Wanted: the pressure tube of a rod lock, closed at one end. It crosses a 20 mm cylinder rod at right angles. All positions are distances from the rod's axis.

The tube sits in a 36 mm housing bore. It must float there to line itself up on the rod, which alone keeps it in.

Air side: a 32 mm piston with a lip seal. Its front edge goes in to 18.2 mm; its back stops at 42.5 mm. An M5 fitting brings the air. A release bolt can replace it, reaching 14 mm in from the tube's outer face to hold the piston's back at 33.5 mm.

Round the rod, two jaws sweep 32.6 mm, narrowing to 31.4 mm from 14 mm towards the piston.

Far side: a plug with M34x1 enters 7 mm, its flange seated at 28 mm.

Proof pressure is 12 bar. The thrust, 804 mm² x 1.2 = 965 N, returns through the tube to the plug. Tube and bolt head may reach 60 mm. Dusty plant, -10 to 60 °C; 6,000 a year.

Piston, jaws and plug share one axis, so I turn outside, bore and thread in one chucking, from 6061-T6 bar. The outside is 35.92 mm, which lets the tube float by 0.08 mm.

The 32 mm bore runs from the end wall at 42.5 mm down to 17 mm, so the piston never leaves it. There it widens over 2 mm to 33 mm. That clears the jaws, leads the seal in and keeps it off the thread. The end wall is 5 mm thick, which puts the outer face at 47.5 mm, where the release bolt needs it.

The rod passes through 21 mm cross holes with 0.5 mm a side. They leave 92 mm² of tube wall, so the thrust gives 965 / 92 = 10.5 MPa, before the rise at the holes' edges. Beside the M34 thread the wall is only 0.96 mm, but the housing surrounds it.

Tumbling takes off the cross holes' burrs before anodising. A shallow groove runs round the exposed end.

The part in FreeCAD (millimetres):

```python
"""Cap. The rod lock's tube; its closed end stands out of the housing.

z runs outward from the housing's face, which lies 32.5 mm from the rod's axis: the rod crosses at z = -32.5.
"""

import FreeCAD as App
import Part
from FreeCAD import Vector

SQUARE = 65
HALF = SQUARE / 2
AIR_THREAD = 5
PLUG_THREAD = 34
PLUG_PITCH = 1
PLUG_SEAT = 28
PLUG_TAP = 9
CROSS_BORE, CAP_D, CAP_H, CAP_SEAM = 36, 35.92, 15, (35.6, 6.3, 6.7)
CAP_BORE, CAP_BORE_L, CAP_WALL, CAP_ROD_HOLE, CAP_END = 32, 25.5, 5, 21, -HALF - PLUG_SEAT


def stub(d, root, end, bevel=0.5):
    """Profile of a pilot or spigot, from its chamfered end to its root."""
    return [(d - 2 * bevel, end), (d, end - bevel if end > root else end + bevel), (d, root)]


CAP_TOP, CAP_TUBE = stub(CAP_D, 0, CAP_H, 0.7), stub(CAP_D, 0, CAP_END, 0.2)
CAP_INSIDE = [(PLUG_THREAD - PLUG_PITCH, CAP_END), (PLUG_THREAD - PLUG_PITCH, CAP_H - CAP_WALL - CAP_BORE_L - 2),
              (CAP_BORE, CAP_H - CAP_WALL - CAP_BORE_L), (CAP_BORE, CAP_H - CAP_WALL)]


def section(profile):
    """The face inside a closed profile, to revolve about z."""
    points = [Vector(d / 2, 0, z) for d, z in profile]
    return Part.Face(Part.makePolygon(points + points[:1]))


def to_axis(profile):
    """The face between a profile and the axis."""
    return section([(0, profile[0][1]), *profile, (0, profile[-1][1])])


def band(d, start, end, other_d):
    """The section of a groove or plain ring between two diameters."""
    return section([(d, start), (other_d, start), (other_d, end), (d, end)])


def revolve(face):
    """The solid of a section turned fully about z."""
    return face.revolve(Vector(0, 0, 0), Vector(0, 0, 1), 360)


cap = revolve(to_axis(CAP_TOP[:-1] + CAP_TUBE[::-1]))
cap = cap.cut(revolve(band(*CAP_SEAM, CROSS_BORE)))
cap = cap.cut(revolve(to_axis(CAP_INSIDE)))
cap = cap.cut(Part.makeCylinder(AIR_THREAD / 2, CAP_H + 1))  # M5 release port
cap = cap.cut(Part.makeCylinder(PLUG_THREAD / 2, PLUG_TAP, Vector(0, 0, CAP_END)))
cap = cap.cut(Part.makeCylinder(CAP_ROD_HOLE / 2, 2 * CAP_D, Vector(0, -CAP_D, -HALF), Vector(0, 1, 0)))

result = cap.removeSplitter()
Part.show(result)
```
